We need one spacer a year to hold a robot's cloth shin cover off the joint inside it. Take the shin's axis as datum. The spacer sits on a round aluminium case, 115 mm in diameter, whose plain length is 23.5 mm. At one end of that length a 124 mm housing begins; from the other end the spacer can be slid on. To the left and right, the inside of the cover lies 102 mm from the axis, and there it must be held by hook-and-loop tape. To the front and back the cloth stays at least 80 mm away and needs no support. The cover weighs a few hundred grams and comes off for service. People will bump into it. The case turns slowly with the leg, indoors.

The load is a little cloth and an occasional knock, so a soft piece is better than a bracket: it gives when someone leans on the shin. I cut it from 10 mm foam sheet, which fits well within the 23.5 mm of plain case.

The bore is 115 mm, the same as the case, and is glued to it. Round the bore I leave only 4 mm of foam, because nothing has to be held at front and back. That body is 123 mm across and stays clear of the cloth there.

Two lobes reach out to 102 mm, left and right, where the cover needs its hold. Their tips are rounded to a radius of 28.75 mm, which gives the tape a broad, smooth seat without a corner that would show through the cloth. Straight tangents join the lobes to the ring, so they are widest at the root. The outline is flat, and one knife cut round a template makes it.

The model, in CadQuery:

```python
"""Shin collar."""

import math
import cadquery as cq

FOAM = 10


def foam_collar(bore, reach):
    """Sits on a link, and carries a cover's two panels on hook-and-loop tape."""
    tip = min(30, bore / 4)
    rim = bore / 2 + 4
    spread = math.acos((rim - tip) / (reach - tip))
    x, y = math.sin(spread), math.cos(spread)
    return (
        cq.Workplane("XY")
        .moveTo(rim * x, rim * y)
        .lineTo(tip * x, reach - tip + tip * y)
        .threePointArc((0, reach), (-tip * x, reach - tip + tip * y))
        .lineTo(-rim * x, rim * y)
        .threePointArc((-rim, 0), (-rim * x, -rim * y))
        .lineTo(-tip * x, tip - reach - tip * y)
        .threePointArc((0, -reach), (tip * x, tip - reach - tip * y))
        .lineTo(rim * x, -rim * y)
        .threePointArc((rim, 0), (rim * x, rim * y))
        .close()
        .extrude(FOAM)
        .faces(">Z")
        .workplane(origin=(0, 0, 0))
        .hole(bore)
    )


COLLARS = {"Thigh collar": (115, 113), "Shin collar": (115, 102), "Ankle collar": (115, 77), "Sleeve collar": (75, 80.2), "Gauntlet collar": (102, 74.5)}


result = foam_collar(*COLLARS["Shin collar"])
```
